- Rides on a vertical slide and trips a limit switch just past each end of its 150 mm stroke.
- Datum: the slide's front face, its centre line, and the tip of the tool it carries.
- Slide: edge 64 from the centre line; two M4 threads 46 out, at heights 135 and 163.
- The tool's mounting ears lie on the same face, out to 60, at heights 101 to 121 and 178 to 198. Between them its body lies on the face too, out to 38.
- Switches: inductive, range 8 mm on metal, 18 wide, centred 76 out. Their sensing faces lie 4 mm behind the datum face, looking forward.
- Lower switch: centre at height 128 with the slide fully down. Upper switch: centre at height 258 with it fully up.
- Each should trip 2 mm beyond the stroke.
- Spatter and dust.
- 120 a year.

Both switches stand in one line, so one straight blade can serve them. Its ends are at heights 130 and 256: after 2 mm of overrun either end stands at the middle of its switch. The 126 mm between them follows from the switch spacing less the stroke and two overruns.

The blade runs from the slide's edge at 64 out to 85, across the full sensing face and 4 mm clear of the ears. The fixing tab is 44 high and fits between the ears with 6 mm below and 7 above. Its inner edge, 40 from the centre line, clears the tool's body by 2 mm. Two 4.5 holes take M4 screws.

Flat on the slide's face, the flag passes the switches at 4 mm, half their range. It is laser-cut from 3 mm DC01, zinc-plated, with no bends.

The part in FreeCAD (millimetres):

```python
"""Switch flag. Lies on the slide between the head's ears; each end of its blade trips one Z switch."""

import FreeCAD as App
import Part
from FreeCAD import Vector

Y = Vector(0, 1, 0)
PLATE = 3
CLEAR = {3: 3.4, 4: 4.5, 5: 5.5, 6: 6.6, 8: 9, 10: 11, 12: 13.5}
Z_BASE = (170, 36, 355)
FLAG_ZS = (130, 256)
FLAG_SCREWS = [(46, z) for z in (135, 163)]
SLIDE = (128, 15, 163)


def block(xs, ys, zs):
    size = [b - a for a, b in (xs, ys, zs)]
    return Part.makeBox(*size, Vector(xs[0], ys[0], zs[0]))


def pins(points, along, d, length):
    return [Part.makeCylinder(d / 2, length, Vector(*p), along) for p in points]


(x, low), (_, high), edge = *FLAG_SCREWS, SLIDE[0] / 2
part = block((edge, Z_BASE[0] / 2), (-PLATE, 0), FLAG_ZS)
part = part.fuse(block((x - 6, edge), (-PLATE, 0), (low - 8, high + 8)))
part = part.cut(pins([(x, 0, z) for x, z in FLAG_SCREWS], -Y, CLEAR[4], PLATE))

result = part.removeSplitter()
Part.show(result)
```
